An oil pump's relief valve sits in a bore that is open to the outside. This part closes the bore and backs up the valve's spring. Depths are from the flat face of the boss, which is 29 mm across.

- Bore thread: M16 × 1.5, 10.5 mm deep.
- Seal: a bonded washer, 16.5 × 22.7 × 2 mm, on the boss face, to be centred by this part.
- Spring: 10 mm outside, 25.5 mm free, 10 N/mm. It stands on the poppet's shoulder, 11.5 mm deep when shut, and must press with 50 N there.
- The poppet, 14.3 mm across the shoulder, must be stopped after 3 mm of lift.
- The oil here is at the pump's inlet pressure.
- It is taken out with a spanner for cleaning.

Yearly need: 1,000.

Spring and stop fix the lengths. For 50 N the spring is pressed by 5 mm to 20.5 mm, so its seat must lie 20.5 − 11.5 = 9 mm outside the boss face. With the 2 mm washer, that is 7 mm up inside the head. The stud is 10.5 mm long and so ends 8.5 mm deep, where its rim stops the poppet after 3 mm.

The spring runs in an 11 mm bore, 0.5 mm clear all round. At full lift it pushes with 80 N, which the 1.5 mm floor under the dished head bears easily.

I turn it from 24 mm brass hexagon: it cuts fast, doesn't rust and needs no coating. The flat under the head is 23.8 mm wide and covers the washer. A 1.5 mm land of full diameter centres the washer, and a relief groove follows so that the thread can be cut cleanly.

The model, in CadQuery:

```python
"""Bypass plug. z = 0 is the flat under the head, 2 mm outside the boss face; z points out of the bore."""

import math

import cadquery as cq

M16F = (16, 1.5, 14.5)
STUD_LAND = 1.5
STUD_START = 4
PLUG_HEAD = 10
PLUG_DISH = (16, 1.5)
PLUG_THREAD, PLUG_BORE, PLUG_POCKET = 10.5, 11, 7


def turned(*points):
    """A half section of (radius, z) points, revolved about Z."""
    return cq.Workplane("XZ").polyline(points).close().revolve(360, (0, 0, 0), (0, 1, 0))


def hexagon(flats, z0, z1):
    """A hexagon with its corners chamfered at both ends."""
    r, c = flats / 2 - 0.1, flats / 16
    blank = turned((0, z0), (r, z0), (r + 2 * c, z0 + 1.2 * c), (r + 2 * c, z1 - 1.2 * c), (r, z1), (0, z1))
    return (
        cq.Workplane("XY")
        .workplane(offset=z0)
        .polygon(6, flats / math.cos(math.pi / 6))
        .extrude(z1 - z0)
        .intersect(blank)
    )


def stud(thread, length):
    """A male thread under z = 0, with its chamfer, relief groove and land."""
    r, root = thread[0] / 2, thread[0] / 2 - 0.7 * thread[1]
    return turned((0, 0), (0, -length), (root, -length), (r, r - root - length), (r, -STUD_START), (root, -STUD_START), (root, -STUD_LAND), (r, -STUD_LAND), (r, 0))


result = (
    hexagon(24, 0, PLUG_HEAD)
    .union(stud(M16F, PLUG_THREAD))
    .faces("<Z")
    .workplane(origin=(0, 0, 0))
    .hole(PLUG_BORE, PLUG_THREAD + PLUG_POCKET)
    .faces(">Z")
    .workplane(origin=(0, 0, 0))
    .hole(*PLUG_DISH)
)
```
